People working on the robot can touch its motor, which gets hot. We want a triangular warning sign on three sides of the motor body, so one is visible however the motor is mounted: three per motor, 18,000 a year. Each goes on a flat painted steel face, 105 mm along the shaft and about 119 mm across between the rounded edges, centred across it and 45 mm behind the face's front edge. The sign should stand at least 20 mm high. It must stay on through heat, oil mist and wiping with a cloth, and carries no load.

A sign on a hot, wiped surface needs a film that keeps its shape and resists oil, so this is self-adhesive PET, 0.2 mm thick. A steel-rule die cuts it from the sheet.

A bare triangle doesn't tell anyone that the motor is hot. So the film carries the hot-surface sign, ISO 7010 W017: black on yellow, filling the 27 mm triangle, with its top at the corner that points to the face's front edge. It is printed under a clear PET layer, so that oil and the cloth don't wear it off; the 0.2 mm includes this layer. The sheet is printed and covered first, and the die then cuts in register with the print.

The triangle is equilateral, with sides of 27 mm before rounding. That makes it about 22 mm high, over the 20 mm asked, and small enough to lie wholly on the flat face.

The corners are rounded to 1 mm. A sharp point would be the first place for a cloth to lift the film.

The part in CadQuery (millimetres):

```python
"""Warning label.

The origin is the triangle's centre, on the adhesive side; it goes 45 mm behind the face's front edge.
One corner points along +x, toward that edge; it is the top of the printed sign, ISO 7010 W017, which isn't drawn.
"""

import math
import cadquery as cq

FILM_T = 0.2
WARNING_SIDE = 27

result = (
    cq.Workplane("XY")
    .polygon(3, 2 * WARNING_SIDE / math.sqrt(3))
    .extrude(FILM_T)
    .edges("|Z")
    .fillet(1)
)
```
